A crank on a robot arm's shoulder axis needs support at its inner end, right above an upright motor. Datum: the shoulder axis, seen from the side.

- Bearing on the axis: 15 × 21 × 4 mm, with a flange of 23 × 0.8 mm.
- Rear support, 32.8 mm behind and 26.1 mm below: a 6 mm spigot, 2.2 mm long, enters from each side, and a screw clamps the joint.
- Front support, 34.0 mm ahead and 27.7 mm below: a fixed 8 mm bar passes through.
- The motor's top is 17 mm below the axis and reaches 21.2 mm to front and rear.
- Cross bars of the arm sweep past at 44 mm radius, in front, from about 20° below level upward.
- Load: about 450 N at the bearing as a short shock (estimate).
- 1,000 a year.

The bearing has to stand on two supports with a motor between them, so the part becomes an arch. I cut it from 5 mm aluminium 6061 by laser. Bearing seat and both eyes are then finished in one set-up, which keeps their distances true.

The arch's underside runs 15.5 mm below the axis, 1.5 mm clear of the motor. That leaves 5 mm of metal under the bearing and 3 mm above it. As a beam over 67 mm, 450 N gives 7.5 N m. The two webs are 25 mm apart and take it as 300 N each, or 20 MPa in the thinner one.

5 mm also takes both 2.2 mm spigots at the rear. The rear eye is reamed to 6 mm and fixes the plate. The front eye is 8.1 mm and only slips over its bar, so small errors in the distance do not strain the arch.

CAD program (build123d, mm):

```python
"""Crank bearer."""

import math
from build123d import *

ARM_LOW = 5
ARM_HIGH = 95
OVERRUN, HOME_OVERRUN = 1, 0.2  # degrees that the arm turns past ARM_LOW and ARM_HIGH before it meets the buffer on the front and the rear support
LEAD = 0.3  # lead-in chamfer
SLIP = 0.01
TIE_PILOT = 6
BEARER_R, BEARER_HAUNCH, BEARER_ARCH, BEARER_EYES, BEARER_SLIP = 13.5, (31, -9, 6), (23, -19, -3.5), (6, 8), 8.1
HOME_BUFFER_D, HEEL = 10, 35  # rear support's buffer, and where the arm's lower end meets it, measured across the arm from the axis
FRONT_BUFFER_D, CHIN = 24, 32  # front support's buffer, and where the arm's front edge meets it, measured along the arm from the axis
LINK_T = 5
HUB_BEARING_OD = 21
HUB_BEARING_SEAT = HUB_BEARING_OD - SLIP  # M7
ARM_R = 18


def turned(point, angle):
    c, s = math.cos(math.radians(angle)), math.sin(math.radians(angle))
    return (point[0] * c - point[1] * s, point[0] * s + point[1] * c)


def polar(radius, angle):
    return turned((radius, 0), angle)


def plus(*points):
    return tuple(map(sum, zip(*points)))


REAR_STOP = turned((-ARM_R - HOME_BUFFER_D / 2, HEEL), ARM_HIGH + HOME_OVERRUN)  # rear support: its buffer stops the arm at the top of its range
FRONT_STOP = turned((CHIN, -ARM_R - FRONT_BUFFER_D / 2), ARM_LOW - OVERRUN)  # front support: its buffer stops the arm at the bottom of its range


def wrap(*circles):
    """The face inside a line drawn anticlockwise round circles (x, y, r); r < 0 is a hollow corner, 0 a sharp one."""
    normals, edges = [], []
    for (x0, y0, r0), (x1, y1, r1) in zip(circles, circles[1:] + circles[:1]):
        normals.append(math.degrees(math.atan2(y1 - y0, x1 - x0) - math.acos((r0 - r1) / math.hypot(x1 - x0, y1 - y0))))
    on = lambda circle, angle: plus(circle[:2], polar(circle[2], angle))
    for k, circle in enumerate(circles):
        a, b = normals[k - 1], normals[k]
        if circle[2]:
            sweep_angle = (b - a) % 360 if circle[2] > 0 else -((a - b) % 360)
            edges.append(Edge.make_three_point_arc(on(circle, a), on(circle, a + sweep_angle / 2), on(circle, b)))
        edges.append(Edge.make_line(on(circle, b), on(circles[(k + 1) % len(circles)], b)))
    return Face(Wire(edges))


def at(points, z, facing=1):
    """Places for holes that enter a face at z, which looks up (1) or down (-1)."""
    return Locations(*[Plane((*p, z), z_dir=(0, 0, facing)) for p in points])


def seat(d):
    """A reamed through hole with its lead-in."""
    CounterSinkHole(d / 2, d / 2 + LEAD, counter_sink_angle=90)


def bearer_outline():
    mirrored = lambda circle: (-circle[0], *circle[1:])
    return wrap((0, 0, BEARER_R), mirrored(BEARER_HAUNCH), (*REAR_STOP, BEARER_EYES[0]), mirrored(BEARER_ARCH), BEARER_ARCH,
                (*FRONT_STOP, BEARER_EYES[1]), BEARER_HAUNCH)


with BuildPart() as bearer:
    extrude(bearer_outline(), LINK_T)
    for d, point in ((HUB_BEARING_SEAT, (0, 0)), (TIE_PILOT, REAR_STOP), (BEARER_SLIP, FRONT_STOP)):
        with at([point], LINK_T):
            seat(d)

result = bearer.part
```
